In a die bonder, a 150 mm carrier wafer lies on a round quartz window at up to 275 °C; this part holds the window level, heats its rim and brings it vacuum, in a cleanroom, 12 a year. From the centre of the window's top face, the window with its film heater and bedding is 166 mm across and 9 mm thick, centred by an O-ring (1.5 mm cord, 0.3 mm squeeze) and held down by a thin ring; its vacuum hole opens downward at x = 65, three 14 mm posts end at z = -20 at (-97, 0) and (95, ±70), and two cartridges of 6.5 x 160 mm give 200 W each. A laser cone from below, 25 mm wide at z = -85, must reach joints up to 70 mm from the centre, save near the vacuum hole, while a head presses with 15 N. An M5 screw on 10 mm spring washers goes down through each post, and four M3 screws on a 178 mm circle, at 45° to the axes, hold the ring. Tweezers reach under the wafer's rim from the front (-x) along a 16 mm wide slot; the film heater's 4 mm lead, an M5 vacuum fitting and an M4 earth screw enter at the rear (+x).

The O-ring decides the material. From 20 to 275 °C an aluminium recess would grow 84 mm x 24 µm/m K x 255 K = 0.5 mm per side, more than the 0.3 mm squeeze. Invar, at about 5 µm/m K, grows 0.1 mm. I mill it from 25 mm plate, which leaves stock to face both sides down to 20 mm.

At the underside the laser cone is 2.9 mm in radius, so a joint at 70 mm needs 73 mm. A 150 mm opening gives 75 mm and leaves an 8 mm ledge under the quartz. The recess is 168.4 mm wide and 8.96 mm deep: the 9 mm stack stands 0.04 mm proud, so the ring above can nip it.

A tongue reaches into the opening as far as x = 57. A 3.5 mm hole runs through it from the rear edge and meets the feed at x = 65. The cartridges lie in 6.55 mm bores at y = ±93, with 5.5 mm of metal between them and the recess.

The part in FreeCAD (millimetres):

```python
"""Heated chuck. Its cartridges hold the window's rim at the substrate's temperature."""

import math
import FreeCAD as App
import Part
from FreeCAD import Vector

UP = Vector(0, 0, 1)
DOWN = Vector(0, 0, -1)
FRONT = Vector(-1, 0, 0)
CLEAR = {2: 2.4, 2.5: 2.9, 3: 3.4, 4: 4.5, 5: 5.5, 6: 6.6, 8: 9, 16: 20}
COUNTERBORE = {3: 6.5, 4: 8, 5: 10, 6: 11, 8: 15}


def circle(diameter, count, z, start=0):
    turns = [math.radians(start + k * 360 / count) for k in range(count)]
    return [Vector(diameter / 2 * math.cos(a), diameter / 2 * math.sin(a), z) for a in turns]


CHUCK_SIZE, CHUCK_BORE = (220, 210, 20), 150
CHUCK_SCREWS, CHUCK_SINK = [Vector(-97, 0, 0), Vector(95, -70, 0), Vector(95, 70, 0)], 10
QUARTZ_D = 166
QUARTZ_T = 7.5
RETAINER_SCREWS = circle(178, 4, 0, 45)
QUARTZ_RECESS = QUARTZ_D + 2.4
QUARTZ_BED_T = 0.5
FILM_HEATER_T = 1
QUARTZ_NIP = 0.04
LEAD_IN_ANGLE, LEAD_IN_L, LEAD_IN_R = 20, 1.5, 1  # for the window's O-ring, ISO 3601-2
LEAD_IN_FLARE = 2 * LEAD_IN_L * math.tan(math.radians(LEAD_IN_ANGLE))
QUARTZ_LEDGE = QUARTZ_NIP - QUARTZ_T - FILM_HEATER_T - QUARTZ_BED_T
TWEEZER_RELIEF = 2
TWEEZER_SLOT = (-62, 16, 0.4)
VACUUM_BORE = 3.5
VACUUM_FEED = 2.5
FEED_X = 65
TONGUE = (68, 11)
CHUCK_PORT = Vector(CHUCK_SIZE[0] / 2, 0, -14.5)
CHUCK_EARTH = Vector(CHUCK_SIZE[0] / 2, -30, -CHUCK_SIZE[2] / 2)
HEATER, HEATER_Y, HEATER_SCREW_X = (6.5, 160), (-93, 93), 40
FILM_LEAD, FILM_LEAD_HOLE = Vector(CHUCK_SIZE[0] / 2, 20, -6.5), 4.8


def holes(d, points, depth, way=DOWN):
    return [Part.makeCylinder(d / 2, depth, p, way) for p in points]


def blind_hole(d, point, depth, way):
    """A hole that ends in a drill's point."""
    return [
        Part.makeCylinder(d / 2, depth, point, way),
        Part.makeCone(d / 2, 0, 0.3 * d, point + way * depth, way),
    ]


def beam_opening(z, r=4):
    """The laser's way, all but the tongue that brings the vacuum under the window."""
    bore = CHUCK_BORE / 2
    tongue_x, tongue_r = TONGUE
    # centre of the fillet between the bore and the tongue
    x = ((bore - r) ** 2 - (tongue_r + r) ** 2 + tongue_x ** 2) / (2 * tongue_x)
    centre = Vector(x, math.sqrt((bore - r) ** 2 - x ** 2), 0)
    to_bore = centre / (bore - r)
    to_tongue = (Vector(tongue_x, 0, 0) - centre) / (tongue_r + r)
    to_corner = to_bore + to_tongue
    to_corner.normalize()
    lift = Vector(0, 0, z[0])
    a, m, b = [centre + v * r + lift for v in (to_bore, to_corner, to_tongue)]
    a2, m2, b2 = [Vector(p.x, -p.y, p.z) for p in (a, m, b)]
    outline = Part.Wire([
        Part.Arc(a, Vector(-bore, 0, z[0]), a2).toShape(),
        Part.Arc(a2, m2, b2).toShape(),
        Part.Arc(b2, Vector(tongue_x - tongue_r, 0, z[0]), b).toShape(),
        Part.Arc(b, m, a).toShape(),
    ])
    return Part.Face(outline).extrude(UP * (z[1] - z[0]))


def window_recess():
    """The window's seat, with a rounded lead-in at its mouth."""
    r = QUARTZ_RECESS / 2
    angle = math.radians(LEAD_IN_ANGLE)
    centre = Vector(r + LEAD_IN_R, 0, -LEAD_IN_L - LEAD_IN_R * math.tan(angle / 2))
    start, middle, end = [
        centre + Vector(-math.cos(a), 0, math.sin(a)) * LEAD_IN_R for a in (0, angle / 2, angle)
    ]
    lines = Part.makePolygon([
        end,
        Vector(r + LEAD_IN_FLARE / 2, 0, 0),
        Vector(0, 0, 0),
        Vector(0, 0, QUARTZ_LEDGE),
        Vector(r, 0, QUARTZ_LEDGE),
        start,
    ])
    profile = Part.Wire(lines.Edges + [Part.Arc(start, middle, end).toShape()])
    return Part.Face(profile).revolve(Vector(0, 0, 0), UP, 360)


length, width, t = CHUCK_SIZE
part = Part.makeBox(length, width, t, Vector(-length / 2, -width / 2, -t))
part = part.makeFillet(10, [e for e in part.Edges if abs(e.Length - t) < 1e-6])

cuts = [
    beam_opening((-t, 0)),
    window_recess(),
    Part.makeBox(length / 2, TWEEZER_SLOT[1], TWEEZER_RELIEF,
                 Vector(-length / 2, -TWEEZER_SLOT[1] / 2, -TWEEZER_RELIEF)),
]
cuts += blind_hole(VACUUM_BORE, CHUCK_PORT, length / 2 - FEED_X + 2, FRONT)
cuts += holes(VACUUM_FEED, [Vector(FEED_X, 0, QUARTZ_LEDGE)], QUARTZ_LEDGE - CHUCK_PORT.z)
cuts += holes(5, [CHUCK_PORT], 8, FRONT)
cuts += holes(4, [CHUCK_EARTH], 12, FRONT)
cuts += holes(FILM_LEAD_HOLE, [FILM_LEAD], (length - CHUCK_BORE) / 2, FRONT)
cuts += holes(CLEAR[5], CHUCK_SCREWS, t)
cuts += holes(COUNTERBORE[6], CHUCK_SCREWS, CHUCK_SINK)
cuts += holes(3, RETAINER_SCREWS, 8)
cuts += holes(HEATER[0] + 0.05, [Vector(length / 2, y, -t / 2) for y in HEATER_Y], length, FRONT)
cuts += holes(3, [Vector(HEATER_SCREW_X, y, 0) for y in HEATER_Y], t / 2)

for tool in cuts:
    part = part.cut(tool)

result = part.removeSplitter()
Part.show(result)
```
